A bench centrifuge needs a lid through which the user can see the rotor, and which should hold fragments if the rotor bursts at 3,000 rpm. Taking x and y from the rotor axis (y rearward) and z from the housing's rim, the lid stands on a rim 190 mm across, round a deck 180.6 mm across and 3.5 mm high; it turns on 3 mm pins at (±50, 93, -16), in slots 4.5 mm wide whose level floors, 3.5 mm below the pins' axis, must stop it at 105°. In front, a latch tooth 4.4 mm wide reaches rearward to y = -91.1 between z = -3.6 and -0.3, with room for a catch from y = -94.3 to -90.1, while sprung pins push up with 2.6 N each at (±88.2, 55.7) and (±84.7, 65.2); 3,000 lids a year are wiped with 70% alcohol.

The lid has to be seen through and to stop fragments, so it is moulded in smoked polycarbonate with a 3 mm wall. Whether that holds a burst, and how it bears alcohol, must be tested.

The shell is 188 mm across, and its wall passes the raised deck with 0.7 mm to spare. Two lugs reach down to the hinge pins. They are 4 mm thick there, which leaves about 0.3 mm a side in the slots. Their rear edges lean 15° forward, so at 105° they lie flat on the slots' floors and the lid rests by its own weight.

At the front hangs a loop with an eye 7 x 4.4 mm for the tooth. The sprung pins sit near the hinge, so they pull on the loop with only 2 x 2.6 x (37 + 28) / 185 = 1.8 N. A 1 mm chamfer on its lower front edge leads it onto the tooth. Four pads 0.4 mm high stop the front corners on the rim when the lid is pressed shut. Let go, its front rises 0.4 mm, until the loop meets the tooth. Slides form the pin holes and the eye.

The part in CadQuery (millimetres):

```python
"""Lid, shut. x and y run from the rotor's axis, z from the bench, 193 below the housing's rim."""

import math
import cadquery as cq

LID = (94, 380, 46)  # half width, side radius, corner radius
RIM = 193
DECK = 196.5
TOP = 215
WALL = 3
DRAFT = 0.6
LID_GAP, LID_SKIRT, LID_SLOPE, LID_PANEL, LID_RECESS = 0.4, 8, 13, 18.5, 0.8
PIVOT_Z = 177
PIVOT_HOLE = 3.15
HINGE_X = 50
HINGE_Y = 93
HINGE_FRONT = 81
HUB_R = 3.5
OPEN = 105
LUG = 4.5
LOOP_W, LOOP_T, LOOP_END, LOOP_BAR, LOOP_EYE = 12, 2.5, 186, 189, 7


def tan(degrees):
    return math.tan(math.radians(degrees))


def polar(r, degrees, x=0, y=0):
    return x + r * math.cos(math.radians(degrees)), y + r * math.sin(math.radians(degrees))


def corner_centre():
    """The x, and the y, of the centre of the lid's rear right corner."""
    half, side_r, corner_r = LID
    return (half - side_r + math.sqrt(2 * (side_r - corner_r) ** 2 - (side_r - half) ** 2)) / 2


def on_lid_corner(degrees, inset):
    """A place on the lid's rear right corner, so far inside its edge."""
    centre = corner_centre()
    return polar(LID[2] - inset, degrees, centre, centre)


def plan(z, inset=0):
    """Four flat arcs with round corners, moved in by inset."""
    half, side_r, corner_r = LID
    start = math.degrees(math.asin(corner_centre() / (side_r - corner_r)))
    x, y = on_lid_corner(start, inset)
    m = on_lid_corner(45, inset)[0]
    s = half - inset
    return (
        cq.Workplane("XY", origin=(0, 0, z))
        .moveTo(x, -y)
        .threePointArc((s, 0), (x, y))
        .threePointArc((m, m), (y, x))
        .threePointArc((0, s), (-y, x))
        .threePointArc((-m, m), (-x, y))
        .threePointArc((-s, 0), (-x, -y))
        .threePointArc((-m, -m), (-y, -x))
        .threePointArc((0, -s), (y, -x))
        .threePointArc((m, -m), (x, -y))
        .close()
        .val()
    )


def stack(*rows):
    """A solid through the lid's outline at rows of (z, inset)."""
    return cq.Workplane(obj=cq.Solid.makeLoft([plan(z, inset) for z, inset in rows], True))


def rib(x0, x1, y0, y1, root, tip, draft=DRAFT):
    """A block along z, of these sizes at its tip and wider toward its root."""
    grow = 2 * abs(tip - root) * tan(draft)
    return (
        cq.Workplane("XY", origin=((x0 + x1) / 2, (y0 + y1) / 2, root))
        .rect(abs(x1 - x0) + grow, abs(y1 - y0) + grow)
        .workplane(offset=tip - root)
        .rect(abs(x1 - x0), abs(y1 - y0))
        .loft(ruled=True)
    )


def lid_form(inset=0):
    """The lid's outside, or with inset the room in it."""
    low, knee = RIM + LID_GAP, RIM + LID_GAP + LID_SKIRT - 0.4 * inset
    return (
        stack((low, inset), (knee, inset + 0.3), (TOP - inset, LID_SLOPE + 0.4 * inset))
        .edges(">Z")
        .fillet(9 - inset)
        .edges()
        .filter(lambda e: abs(e.Center().z - knee) < 0.01)
        .fillet(5 - inset)
        .cut(stack((TOP - inset - LID_RECESS, LID_PANEL + 0.4 - inset / 2), (TOP - inset, LID_PANEL - inset / 2)))
    )


def lug_back(z):
    """The y of the lugs' rear edge, which lies level when the lid is open."""
    return HINGE_Y + HUB_R * math.hypot(1, tan(OPEN - 90)) - (z - PIVOT_Z) * tan(OPEN - 90)


low = RIM + LID_GAP
heel = polar(HUB_R, 200, HINGE_Y, PIVOT_Z)
lug_profile = (
    cq.Sketch()
    .polygon([heel, polar(HUB_R, OPEN - 90, HINGE_Y, PIVOT_Z), (lug_back(203), 203), (82, 209), (79, 209), (HINGE_FRONT + 2, DECK), heel])
    .push([(HINGE_Y, PIVOT_Z)])
    .circle(HUB_R)
    .circle(PIVOT_HOLE / 2, mode="s")
    .reset()
    .clean()
)
lug = (
    cq.Workplane("YZ")
    .placeSketch(lug_profile)
    .extrude(LUG, both=True)
    .intersect(rib(0.3 - LUG / 2, LUG / 2 - 0.3, 70, 100, TOP, PIVOT_Z - 5, 0.5))
)

lid = lid_form().cut(lid_form(WALL))
for x in (-HINGE_X, HINGE_X):
    lid = lid.union(lug.translate((x, 0, 0)))

# Catch loop
eye = (
    cq.Workplane("XZ", origin=(0, -LID[0] - 1, (LOOP_BAR + low) / 2))
    .rect(LOOP_EYE, low - LOOP_BAR)
    .extrude(-5)
)
loop = (
    rib(-LOOP_W / 2, LOOP_W / 2, -LID[0] + 0.15, -LID[0] + LOOP_T, low, LOOP_END)
    .edges("<Z")
    .edges("<Y")
    .chamfer(1)
    .cut(eye)
)
lid = lid.union(loop)

# Pads that stop the front corners on the rim
pad = cq.Workplane("XY").rect(WALL - 0.6, 7).extrude(-LID_GAP)
for angle in (12, 78):
    x, y = on_lid_corner(angle, WALL / 2)
    lid = lid.union(pad.rotate((0, 0, 0), (0, 0, 1), -angle).translate((x, -y, low)))
    lid = lid.union(pad.rotate((0, 0, 0), (0, 0, 1), angle).translate((-x, -y, low)))

result = lid
```
